The roof closes the top of a pump tower and keeps acid drips out of it. Datum: the axis of the dosing arm that stands on it; x right, y back.

Underneath lies an 8 mm top plate from x −98.5 to 72.5 and y −331 to 129, with M3 threads at x −84 and 58, y −300 and 97. The side panels' outer faces are at x −100 and 74. In front hangs a door, its face at y −365, from x −100 to 66, its top edge 1 mm below the roof. The roof must cover all of these.

On top stands the arm's base ring, Ø124 with an 84.05 mm bore. The arm's reducer, Ø84, sits in this bore and reaches 5 mm below the ring, through the roof. Four M5 screws on radius 52, at 45° to the axes, clamp it through the roof to the top plate. A hand on the arm loads this joint with 70 N m. 120 a year.

Since the arm's ring is clamped through the roof, the sheet must be flat and solid there; a folded cover with a soft joint would let the arm rock. I use one flat piece of 5052-H32, 3 mm thick, laser-cut, countersunk and coated against acid.

It runs from x −100 to 74 and from y −365 to 131. The front 34 mm reach past the top plate and over the door, flush with its face, so drips run down the outside of the door and not on to what is behind it. The front right corner is cut off obliquely, from the door's edge at x 66 to the side panel at 74.

An 85 mm hole clears the reducer by 0.5 mm all round, with four 5.5 mm holes round it for the M5 screws. Four countersunk M3 screws hold the sheet elsewhere. Their heads sink 1.7 mm, which leaves 1.3 mm of sheet under them and a smooth top. Edges are broken before coating.

The model, in CadQuery:

```python
"""Roof. Drawn in the machine's coordinates: the arm's axis is at x -246, y 115, and the sheet's underside at z 492."""

import cadquery as cq

CLEAR = {2.5: 2.9, 3: 3.4, 4: 4.5, 5: 5.5, 6: 6.6}
SUNK_HEAD = 2.24  # ISO 10642 head, in diameters
TOWER_X, TOWER_Y, TOWER_CORNER = (-346, -172), (-250, 246), (-180, -232)
ROOF_Z = 492
ROOF_TOP = 495
ROOF_SCREWS = [(x, y) for y in (-185, 212) for x in (-330, -188)]
SHOULDER = (-246, 115)

t = ROOF_TOP - ROOF_Z
tower_outline = [
    (TOWER_X[0], TOWER_Y[0]),
    (TOWER_CORNER[0], TOWER_Y[0]),
    (TOWER_X[1], TOWER_CORNER[1]),
    (TOWER_X[1], TOWER_Y[1]),
    (TOWER_X[0], TOWER_Y[1]),
]

part = (
    cq.Workplane("XY", origin=(0, 0, ROOF_Z))
    .polyline(tower_outline)
    .close()
    .extrude(t)
    .edges("|Z")
    .fillet(3)
)
part = part.faces(">Z").workplane(origin=(*SHOULDER, ROOF_TOP)).hole(85)
part = (
    part.faces(">Z")
    .workplane(origin=(*SHOULDER, ROOF_TOP))
    .polarArray(52, 45, 360, 4)
    .hole(CLEAR[5])
)
part = (
    part.faces(">Z")
    .workplane(origin=(0, 0, ROOF_TOP))
    .pushPoints(ROOF_SCREWS)
    .cskHole(CLEAR[3], SUNK_HEAD * 3, 90)
)

result = part
```
